This panel closes the rear of a nitrogen storage cabinet. Positions are x from the cabinet's middle, seen from the front, and z above the floor, in mm.

- Covers z 110 to 1790 between side walls 1247.6 apart inside. Their 25 mm rear flanges lap over its outer face; the bends have a 1.5 inside radius.
- Gas-tight from the chamber's floor at z 142 to its ceiling at z 1412, at about 10 Pa.
- A removable cover, 888 × 328, is centred at (0, 1595). Eight M4 screws hold it, at the corners and side middles of an 864 × 304 rectangle.
- An equipment tray 700 long and 210 wide goes in behind that cover.
- Snap-in mains inlet, 27.3 × 31.3 body, at (-500, 1480).
- M40 regulator at (510, 1570); M40 exhaust valve at (450, 220).
- Floor brackets on M6 studs at x ±275 and ±325, z 124; 160 N uplift.
- At most 20 kg, wiped with isopropanol; 150 a year.

The pressure is tiny, so mass sets the thickness. In 304 at 1.2 mm the panel weighs 17.6 kg; at 1.5 mm it would be 22 kg and over the limit.

I keep it flat and let the side walls do the folding. It is 1243.6 mm wide, which leaves 2 mm each side to clear the walls' inside bends, and it still laps their flanges by nearly 22 mm. That lap takes up bend error before welding.

One laser cut makes the outline and every opening. The hatch is 840 × 280 mm with 10 mm corners: the 700 mm tray passes, and the cover keeps a 24 mm lap all round. The laser leaves the hatch's edges sharp, and hands pass them with the tray, so they are ground 0.3 mm at 45° on both faces before the nuts go in. That still leaves 23.7 mm of the lap flat. The cover's eight holes are 5.4 mm, for self-clinching M4 nuts, because 1.2 mm is too thin to tap. The four bracket studs clinch into 6 mm holes; M6 studs usually ask for 1.6 mm sheet, so their hold in 1.2 mm must be tested. The M40 units get 40.5 mm holes and the mains inlet a 27.5 × 31.5 mm window.

The part in OpenSCAD (millimetres):

```openscad
// Back.

$fn = 96;

T = 1.2;
BEND_R = 1.5;
CLEAR_40 = 40.5;  // clearance hole by thread
CLINCH_D = 5.4;
WIDTH = 1250;
HEIGHT = 1680;
SKIRT_Z = 110;
MID_Z = SKIRT_Z + HEIGHT / 2;
IN_W = WIDTH - 2 * T;
HATCH_W = 840;  // in the back
HATCH_H = 280;
HATCH_Z = 1595;
HATCH_LAP = 24;
EDGE_BREAK = 0.3;  // ground at 45 degrees on the hatch's edges, which hands pass
COVER_SCREWS = [
    for (x = [-1, 0, 1], y = [-1, 0, 1])
        if (x != 0 || y != 0)
            [x * (HATCH_W + HATCH_LAP) / 2, y * (HATCH_H + HATCH_LAP) / 2]
];
ANCHOR_X = 300;
ANCHOR_Z = 124;
ANCHOR_PITCH = 50;
MAINS = [-500, 1480];
REGULATOR = [510, 1570];
RELIEF = [450, 220];

function pair(pitch) = [-pitch / 2, pitch / 2];

SIDES = [-1, 1];
ANCHOR_STUDS = [
    for (side = SIDES, x = pair(ANCHOR_PITCH))
        [side * ANCHOR_X + x, ANCHOR_Z]
];

module rounded_rectangle(w, h, r) {
    offset(r = r)
        square([w - 2 * r, h - 2 * r], center = true);
}

// Cuts the break round a rounded opening whose edge lies on z = 0, with the metal above.
module edge_break(w, h, r) {
    hull()
        for (x = pair(w - 2 * r), y = pair(h - 2 * r))
            translate([x, y, 0])
                cylinder(h = 2 * T, r1 = r + EDGE_BREAK + T, r2 = r + EDGE_BREAK - T, center = true);
}

difference() {
    linear_extrude(height = T)
        difference() {
            translate([0, MID_Z])
                square([IN_W - 2 * BEND_R - 1, HEIGHT], center = true);
            translate(MAINS)
                square([27.5, 31.5], center = true);  // fused IEC 60320 C14 inlet
            for (at = [REGULATOR, RELIEF])
                translate(at)
                    circle(d = CLEAR_40);
            for (at = ANCHOR_STUDS)
                translate(at)
                    circle(r = 3);
            translate([0, HATCH_Z]) {
                rounded_rectangle(HATCH_W, HATCH_H, 10);
                for (at = COVER_SCREWS)
                    translate(at)
                        circle(d = CLINCH_D);
            }
        }
    for (face = [0, 1])
        translate([0, HATCH_Z, face * T])
            rotate([face * 180, 0, 0])
                edge_break(HATCH_W, HATCH_H, 10);
}
```
